Two clamps hold a 0.9 kg net launcher under a drone. This is their lower half. At the rear clamp it also anchors the rope from which a caught drone hangs.

Datum: the launcher's axis.

- Launcher: 42 mm across; the clamp is 20 mm long.
- Upper half: its lower face is 0.5 mm above the axis, with two M3 inserts at 26 mm either side. A gap of 1 mm must remain for clamping.
- Screws: M3 x 16 from below, heads 5.5 mm across, into 5 mm inserts.
- Rope: a thin nylon loop, tied on directly below the axis, pulls with up to 60 N before it parts.
- The crew takes the cap off to remove the launcher.
- 24 a year, used outdoors up to 45 °C.

One shape serves both clamps, eye included, so there is one file to print and one spare to carry.

The cap is a half ring with a 3.5 mm wall and two ears 8 mm thick. An M3 x 16 screw then passes 9 mm of ear and gap and has 7 mm left, enough to fill its insert. The heads sit under the ears, just clear of the ring.

A boss under the ring has a 4 mm hole for the loop, 27 mm below the axis. The 3 mm of wall beneath the hole, over 20 mm of length, carries 60 N at about 0.5 MPa. The loop runs through the hole and back under the boss, so it bends over the hole's two mouths and over the boss's lower edge at each end. Sharp corners there could chafe the thin loop through below 60 N and drop the caught drone, so all four are rounded to a 1 mm radius. Printing leaves fine steps on the rounds, which are rubbed smooth with fine paper before the cap is fitted.

How it is printed matters more than the size. The cap stands on its end, so the layers run round the ring and through the eye, and neither clamping nor the rope pulls them apart. PETG stands the heat.

CAD program (CadQuery, mm):

```python
"""Saddle cap. Lower half of a clamp; the rear one's eye anchors the net's rope"""

import cadquery as cq

CLEAR = {2.2: 2.5, 2.5: 2.9, 3: 3.4}
GUN_D = 42
SADDLE_W, SADDLE_HALF, CLAMP_HALF, CLAMP_GAP, CAP_WALL, CAP_EAR = 20, 31, 26, 1, 3.5, 8
ROPE_EYE_Z = -GUN_D / 2 - CAP_WALL - 2.5
EYE_ROUND = 1

side = cq.Workplane("YZ", origin=(-SADDLE_W / 2, 0, 0))
eye_side = cq.Workplane("YZ", origin=(-SADDLE_W / 2, 0, ROPE_EYE_Z))

# The loop bends over the boss's rims and the eye's mouths: rub them smooth after printing
boss = (
    eye_side.circle(5).extrude(SADDLE_W)
    .edges("%CIRCLE").fillet(EYE_ROUND)  # before the ring joins the boss
)

ring = (
    side.circle(GUN_D / 2 + CAP_WALL).extrude(SADDLE_W)
    .union(side.rect(2 * SADDLE_HALF, 2 * CAP_EAR + CLAMP_GAP).extrude(SADDLE_W))
    .cut(side.circle(GUN_D / 2).extrude(SADDLE_W))
    .cut(
        cq.Workplane("XY", origin=(0, 0, -CLAMP_GAP / 2))
        .box(2 * SADDLE_W, 3 * SADDLE_HALF, GUN_D, centered=(True, True, False))
    )
)

cap = (
    ring.union(boss)
    .cut(eye_side.circle(2).extrude(SADDLE_W))
    .edges("%CIRCLE")
    .filter(lambda e: round(e.radius(), 3) == 2)
    .fillet(EYE_ROUND)
)

bolts = [(0, -CLAMP_HALF), (0, CLAMP_HALF)]
cap = cap.cut(
    cq.Workplane("XY").pushPoints(bolts).circle(CLEAR[3] / 2).extrude(-GUN_D)
).cut(
    cq.Workplane("XY", origin=(0, 0, -CAP_EAR - CLAMP_GAP / 2))
    .pushPoints(bolts).circle(3).extrude(-GUN_D)
)

result = cap
```
